A sewer camera tilts between the cheeks of this fork. Datum: tilt axis on the pan axis; x left, y up, z forward.

- Camera shell: 46 wide, radius 46, plus 0.4 washers each side; tilts ±135°.
- Trunnions, 17 across with O-rings, in 17 x 26 x 5 bearings whose outer faces are at x ±32.5.
- Left: module 0.8 gears at x 33 to 37. Idler, 38.4 across, on a 4 mm pin at z −32.8; pinion at −58 on a motor 16 x 44, pilot 6, two M2 on a 12 circle.
- Right: a trunnion lug, 16 long and 8 wide, pointing back, must be stopped at ±135°.
- Covers at x ±38: z −74 to 26, 48 high, six M3.
- Tips: lamp panes 28 x 13 x 3 at x ±34, under plates with M3 at (±29, ±22).
- Base: steps 84 and 82 from z −104 to −77; four radial M3 at −98.5, at 45° to x and y.
- Outside diameter under 94.
- 660 N sideways on a tip; 1 bar inside.
- 150 a year.

The fork is one piece of 6061: turned to 90 mm and bored for the base, then milled. One piece keeps both trunnion bores in line and needs no seal at the cheeks' roots.

The gap is 47 wide and runs to 47 behind the axis, which leaves the shell 1 mm at the throat. Behind that, a room 56 wide takes the tilt motor lying across, with slack for the leads.

Each cheek has a flat at x 38 and a pocket down to 32.5, for gears on the left and leads on the right. Bearings sit in the pocket's floor, on the dry side. Inboard of them a 17.1 bore seals on the trunnion's O-ring, with a 20° lead-in so that the ring isn't cut. Two 3 mm stop pins stand 16 from the axis, 25° either side of forward.

Lamp seats are 3.25 deep, so the plates bear on metal and not on glass.

A knock on one tip bends its cheek by about 56 N m at the throat. Just behind, the wall under the pocket is only 4.5 mm: the place to watch in a load test.

The part in build123d (millimetres):

```python
"""Head fork."""

from functools import cache
from math import asin, cos, degrees, radians, sin, tan
from typing import NamedTuple
from build123d import *

LEFT, RIGHT = 1, -1
SIDES = (LEFT, RIGHT)
UP = (0, 0, 1)
PITCH = {2: 0.4, 2.5: 0.45, 3: 0.5, 4: 0.7, 5: 0.8, 6: 1, 8: 1.25}  # ISO 261 coarse
CLEARANCE = {2: 2.4, 2.5: 2.9, 3: 3.4, 4: 4.5, 5: 5.5, 6: 6.6, 8: 9}  # ISO 273 medium
SUNK_HEAD = 2.24  # ISO 10642 head, in thread diameters
BEARINGS = {"6000": (10, 26, 8), "6003": (17, 35, 10), "6004": (20, 42, 12), "6005": (25, 47, 12), "6802": (15, 24, 5), "6803": (17, 26, 5),
            "6902": (15, 28, 7), "7000": (10, 26, 8)}
GROOVES = {1.5: (2, 1.2), 2: (2.7, 1.5)}  # O-ring cord: groove width and depth
LEAD_IN = 0.5
TIGHT = 0.03
LIGHT = 0.01
GROOVE_OUT = 2.7
CASE_R = 6.5
HEAD_DIA = 90
FINE = 0.8
HEAD_TEETH = 36
HEAD_PINION_TEETH = 17
TILT_IDLER_TEETH = 46
IDLER_BACK = FINE * (HEAD_TEETH + TILT_IDLER_TEETH) / 2
TILT_CENTRES = IDLER_BACK + FINE * (TILT_IDLER_TEETH + HEAD_PINION_TEETH) / 2
BASE_JOINT = 46
BASE_END = 73
BASE_STEP_D, BASE_STEP_END = 84, 57  # takes the fork's screws, so that the O-ring never touches their holes
BASE_SPIGOT = 82
BASE_SCREW_AT = 51.5
SMALL_PILOT = 6
SMALL_PCD = 12
TILT_AT, TILT_RANGE = 150, 135
FORK_TIP, FORK_NOSE_R, FORK_GAP, FORK_THROAT = 35, 1.5, 23.5, -47
FORK_FLAT, FORK_POCKET_X, FORK_POCKET_R, FORK_POCKET_BACK = 38, 32.5, 19.7, -48.5
MOTOR_ROOM, MOTOR_ROOM_D, MOTOR_ROOM_END = 28, 76, -49.5
CHEEK_COVER = (-74, 26)
CHEEK_WAIST, CHEEK_BOSS, CHEEK_LEAD = (-15.5, 19), 6, (-59, 12.5)  # the middle screws stand between tilt gear and idler
CHEEK_SCREWS = [(z, k * y) for z, y in ((-68, 18), CHEEK_WAIST, (20, 18)) for k in (-1, 1)]
TRUNNION_D = 17
RING_LEAD_L, RING_LEAD_ANGLE = 1, 20  # ISO 3601-2 lead-in for each trunnion's O-ring
LUG_W = 8
TILT_STOP_D = 3
TILT_STOP_R = 16
TILT_STOP_ANGLE = 180 - TILT_RANGE - degrees(asin((LUG_W + TILT_STOP_D) / 2 / TILT_STOP_R))
LAMP_L = 28
LAMP_W = 13
LAMP_GLASS = 3
LAMP_DEPTH = 7
LAMP_X = 34
LAMP_SEAT = LAMP_GLASS + 0.25  # deeper than the thickest pane, so that a guard seats on metal
LAMP_ROOM = (LAMP_L - 2, LAMP_W - 2)
LAMP_GLAND = (LAMP_L + 2.2, LAMP_W + 2.2)
FORK_GUARD_SCREW = (29, 22)
LAMP_WIRE = 2.8


class Holes(NamedTuple):
    """A set of like holes. at: (mouth, way out) of each; kind: drill, flat, fit or tap; mouth: its countersink's diameter."""
    at: list
    d: float
    depth: float
    kind: str = "drill"
    mouth: float = 0
    through: bool = False
    pitch: float = 0
    pointed: bool = False  # a reamed hole that ends in the drill's point

    @property
    def pilot(self):
        """Diameter and depth of what is drilled ahead of a tap or a small reamer."""
        if self.kind == "tap":
            return round(self.d - self.pitch + 0.01, 1), self.depth + 2 * self.pitch
        return round(self.d - 0.2, 1), self.depth + (0.1 if self.pointed else 0.8)


def tapped(at, m, depth, through=False, pitch=None):
    return Holes(at, m, depth, "tap", 0, through, pitch or PITCH[m])


def drilled(at, d, depth):
    return Holes(at, d, depth, through=True)


def sunk(at, m, depth):
    return Holes(at, CLEARANCE[m], depth, mouth=round(SUNK_HEAD * m, 2), through=True)


def spotted(at, d, depth):
    return Holes(at, d, depth, "flat")


def seat(at, d, depth, through=False):
    return Holes(at, d, depth, "fit", d + 2 * (LEAD_IN if d > 6 else 0.3), through)


def flanks(x, points, sides=SIDES):
    """The same (y, z) places on the faces at +x and -x."""
    return [((s * x, y, z), (s, 0, 0)) for s in sides for y, z in points]


def ring_of(count, pcd, start=0):
    return [(pcd / 2 * cos(radians(start + 360 * k / count)), pcd / 2 * sin(radians(start + 360 * k / count))) for k in range(count)]


def level(z, points, way=UP):
    return [((x, y, z), way) for x, y in points]


def corners(x, y):
    return [(i * x, j * y) for i in (-1, 1) for j in (-1, 1)]


def on(point, way, across=None):
    """The place whose z points along way, and its x along across."""
    return Location(Plane(point, x_dir=across, z_dir=way))


def sites(holes, below=0):
    return [on(point, way) * Pos(0, 0, -below) for point, way in holes.at]


def half_section(points):
    """A half section through (diameter, z) corners; a third number chamfers that corner."""
    with BuildSketch(Plane.XZ) as section:
        Polygon(*[(p[0] / 2, p[1]) for p in points], align=None)
        for p in points:
            if len(p) > 2:
                chamfer(section.vertices().sort_by_distance((p[0] / 2, p[1]))[0], p[2])
    return section.sketch


def turned(*points, mode=Mode.ADD):
    revolve(half_section(points), Axis.Z, mode=mode)


def drill(*sets):
    """Cuts sets of holes into the piece being built."""
    tools = []
    for h in sets:
        wall = [(h.mouth, 0), (h.d, (h.d - h.mouth) / 2)] if h.mouth else [(h.d, 0)]
        d, depth = h.pilot
        if (h.kind == "tap" or h.pointed) and not h.through:
            floor = [(d, -h.depth), (d, -depth), (0, -depth - 0.3 * d)]
        elif h.kind == "fit" and h.d < 8 and not h.through:
            floor = [(d, -h.depth), (d, -depth), (0, -depth)]
        else:
            floor = [(0, -h.depth)]
        tool = Solid.revolve(half_section([(0, 0), *wall, (h.d, -h.depth), *floor]).face(), 360, Axis.Z)
        tools += [place * tool for place in sites(h)]
    add(tools, mode=Mode.SUBTRACT)


def pocket(place, sketch, depth):
    """Sinks a sketch from a place, against that place's z."""
    extrude(place * sketch, depth, dir=-Plane(place).z_dir, mode=Mode.SUBTRACT)


def rounded_box(u0, u1, v0, v1, radius=0):
    with BuildSketch() as box:
        with Locations(((u0 + u1) / 2, (v0 + v1) / 2)):
            RectangleRounded(u1 - u0, v1 - v0, radius) if radius else Rectangle(u1 - u0, v1 - v0)
    return box.sketch


def oblong(length, width, middle=(0, 0), turn=0):
    with BuildSketch() as slot:
        with Locations(middle):
            SlotOverall(length, width, rotation=turn)
    return slot.sketch


def grown(sketch, by):
    """An outline of lines and arcs that run smoothly into each other, moved outward."""
    face, edges = sketch.face(), []
    for edge in face.outer_wire().edges():
        way = by if not face.is_inside(edge @ 0.5 + (edge % 0.5).cross(Vector(UP)) * 0.1) else -by
        a, b, c = (edge @ t + (edge % t).cross(Vector(UP)) * way for t in (0, 0.5, 1))
        edges.append(Edge.make_line(a, c) if edge.geom_type == GeomType.LINE else Edge.make_three_point_arc(a, b, c))
    return Face(Wire(edges))


def face_groove(place, opening, cord, out=GROOVE_OUT):
    """The groove for an O-ring that runs round an opening."""
    width, depth = GROOVES[cord]
    pocket(place, grown(opening, out + width / 2).cut(grown(opening, out - width / 2)), depth)


SMALL_SCREW_SPOTS = ring_of(2, SMALL_PCD)


def radial(d, z):
    return [((x * d / 2, y * d / 2, z), (x, y, 0)) for x, y in ring_of(4, 2, 45)]


def cheek(s, x):
    """The place on the tilt axis whose z points outward on side s, with its x forward."""
    return on((s * x, 0, 0), (s, 0, 0), UP)


def in_cheeks(x, points, sides=SIDES):
    return flanks(x, [(y, z) for z, y in points], sides)


def cheek_pocket_outline():
    bosses = [(CHEEK_WAIST[0], k * CHEEK_WAIST[1]) for k in (-1, 1)]
    with BuildSketch() as outline:
        add(oblong(2 * FORK_POCKET_R - FORK_POCKET_BACK, 2 * FORK_POCKET_R, (FORK_POCKET_BACK / 2, 0)))
        with Locations(*bosses):
            Circle(CHEEK_BOSS, mode=Mode.SUBTRACT)
        fillet([v for v in outline.vertices() if abs(abs(v.Y) - FORK_POCKET_R) < 0.01 and abs(v.X - CHEEK_WAIST[0]) < CHEEK_BOSS], CASE_R)
    return outline.sketch


def cheek_flat_outline():
    return rounded_box(CHEEK_COVER[0] - 0.2, CHEEK_COVER[1] + 0.2, -HEAD_DIA, HEAD_DIA)


def motor_room_outline():
    """For the tilt motor, and for the turn of slack in each of the fork's leads."""
    with BuildSketch() as room:
        Circle(MOTOR_ROOM_D / 2)
        Rectangle(2 * MOTOR_ROOM, MOTOR_ROOM_D, mode=Mode.INTERSECT)
        fillet([v for v in room.vertices() if abs(abs(v.X) - MOTOR_ROOM) < 0.01], 10)
    return room.sketch


LAMP_STEPS = [("O-ring gland", LAMP_GLAND, GROOVES[1.5][0]), ("window seat", (LAMP_L, LAMP_W), LAMP_SEAT), ("lamp room", LAMP_ROOM, LAMP_DEPTH)]


def lamp_recess(place):
    """A seat for a window, with an O-ring round its edge, over the room for a lamp board."""
    for _, size, depth in LAMP_STEPS:
        pocket(place, oblong(*size), depth)


FORK_BACK, FORK_BORE_END = BASE_JOINT - TILT_AT, BASE_END - TILT_AT + 0.2
TILT_BEARING_X = FORK_POCKET_X - BEARINGS["6803"][2]
CHEEK_GROOVE_OUT = 2.2
FORK_LAMPS = [Pos(s * LAMP_X, 0, FORK_TIP) * Rot(0, 0, 90) for s in SIDES]
FORK_BEARINGS = seat(in_cheeks(FORK_POCKET_X, [(0, 0)]), BEARINGS["6803"][1] - LIGHT, BEARINGS["6803"][2])
FORK_RELIEFS = spotted(in_cheeks(TILT_BEARING_X, [(0, 0)]), 23.5, 0.4)
FORK_SEAL_BORES = Holes(in_cheeks(TILT_BEARING_X, [(0, 0)]), TRUNNION_D + 0.1, TILT_BEARING_X - FORK_GAP, "fit", through=True)
FORK_MOUTH_X, FORK_MOUTH_D = TILT_BEARING_X - FORK_RELIEFS.depth, FORK_SEAL_BORES.d + 2 * RING_LEAD_L * tan(radians(RING_LEAD_ANGLE))
FORK_COVER_TAPS = tapped(in_cheeks(FORK_FLAT, CHEEK_SCREWS), 3, 5)
FORK_LEAD_HOLES = drilled(in_cheeks(FORK_POCKET_X, [CHEEK_LEAD]), 6, FORK_POCKET_X - MOTOR_ROOM)
FORK_IDLER_PIN = seat(in_cheeks(FORK_POCKET_X, [(-IDLER_BACK, 0)], [LEFT]), 4 - TIGHT, 6.7)
FORK_MOTOR_PILOT = seat(in_cheeks(FORK_POCKET_X, [(-TILT_CENTRES, 0)], [LEFT]), SMALL_PILOT, FORK_POCKET_X - MOTOR_ROOM, True)
FORK_MOTOR_HOLES = drilled(in_cheeks(FORK_POCKET_X, [(-TILT_CENTRES, y) for y, _ in SMALL_SCREW_SPOTS], [LEFT]), 2.2, FORK_POCKET_X - MOTOR_ROOM)
FORK_MOTOR_HEADS = spotted(FORK_MOTOR_HOLES.at, 4.2, 2.2)
TILT_STOP_SPOTS = [(TILT_STOP_R * cos(radians(TILT_STOP_ANGLE)), k * TILT_STOP_R * sin(radians(TILT_STOP_ANGLE))) for k in (-1, 1)]
FORK_STOPS = seat(in_cheeks(FORK_POCKET_X, TILT_STOP_SPOTS, [RIGHT]), TILT_STOP_D - TIGHT, 6)
FORK_GUARD_TAPS = tapped(level(FORK_TIP, corners(*FORK_GUARD_SCREW)), 3, 6)
FORK_LAMP_WIRES = drilled(level(FORK_TIP - LAMP_DEPTH, [(s * LAMP_X, 0) for s in SIDES]), LAMP_WIRE, FORK_TIP - LAMP_DEPTH - FORK_POCKET_R + 0.5)
FORK_SCREWS = sunk(radial(HEAD_DIA, BASE_SCREW_AT - TILT_AT), 3, (HEAD_DIA - BASE_STEP_D) / 2 + 0.2)


@cache
def make_fork_blank():
    step = BASE_STEP_END - TILT_AT + 0.5
    with BuildPart() as blank:
        turned((0, MOTOR_ROOM_END), (2 * MOTOR_ROOM - 1, MOTOR_ROOM_END), (2 * MOTOR_ROOM - 1, FORK_BORE_END), (BASE_SPIGOT, FORK_BORE_END),
               (BASE_SPIGOT, step + 3), (BASE_STEP_D, step), (BASE_STEP_D, FORK_BACK, LEAD_IN), (HEAD_DIA, FORK_BACK, LEAD_IN), (HEAD_DIA, FORK_TIP), (0, FORK_TIP))
        fillet(blank.edges().group_by(Axis.Z)[-1], FORK_NOSE_R)
    return blank.part


@cache
def make_head_fork():
    """Gears in the left cheek, leads and tilt stops in the right one, and a lamp in each tip. Origin on the tilt axis."""
    with BuildPart() as fork:
        add(make_fork_blank())
        pocket(Pos(0, 0, FORK_TIP), rounded_box(-FORK_GAP, FORK_GAP, -HEAD_DIA, HEAD_DIA), FORK_TIP - FORK_THROAT)
        pocket(Pos(0, 0, MOTOR_ROOM_END), motor_room_outline(), MOTOR_ROOM_END - FORK_BORE_END)
        for s in SIDES:
            pocket(cheek(s, HEAD_DIA / 2), cheek_flat_outline(), HEAD_DIA / 2 - FORK_FLAT)
            pocket(cheek(s, FORK_FLAT), cheek_pocket_outline(), FORK_FLAT - FORK_POCKET_X)
            face_groove(cheek(s, FORK_FLAT), cheek_pocket_outline(), 1.5, CHEEK_GROOVE_OUT)
            with Locations(cheek(s, FORK_MOUTH_X - RING_LEAD_L / 2)):
                Cone(FORK_SEAL_BORES.d / 2, FORK_MOUTH_D / 2, RING_LEAD_L, mode=Mode.SUBTRACT)
        for place in FORK_LAMPS:
            lamp_recess(place)
        drill(FORK_BEARINGS, FORK_RELIEFS, FORK_SEAL_BORES, FORK_COVER_TAPS, FORK_LEAD_HOLES, FORK_IDLER_PIN, FORK_MOTOR_PILOT)
        drill(FORK_MOTOR_HOLES, FORK_MOTOR_HEADS, FORK_STOPS, FORK_LAMP_WIRES, FORK_GUARD_TAPS, FORK_SCREWS)
    return fork.part


result = make_head_fork()
```
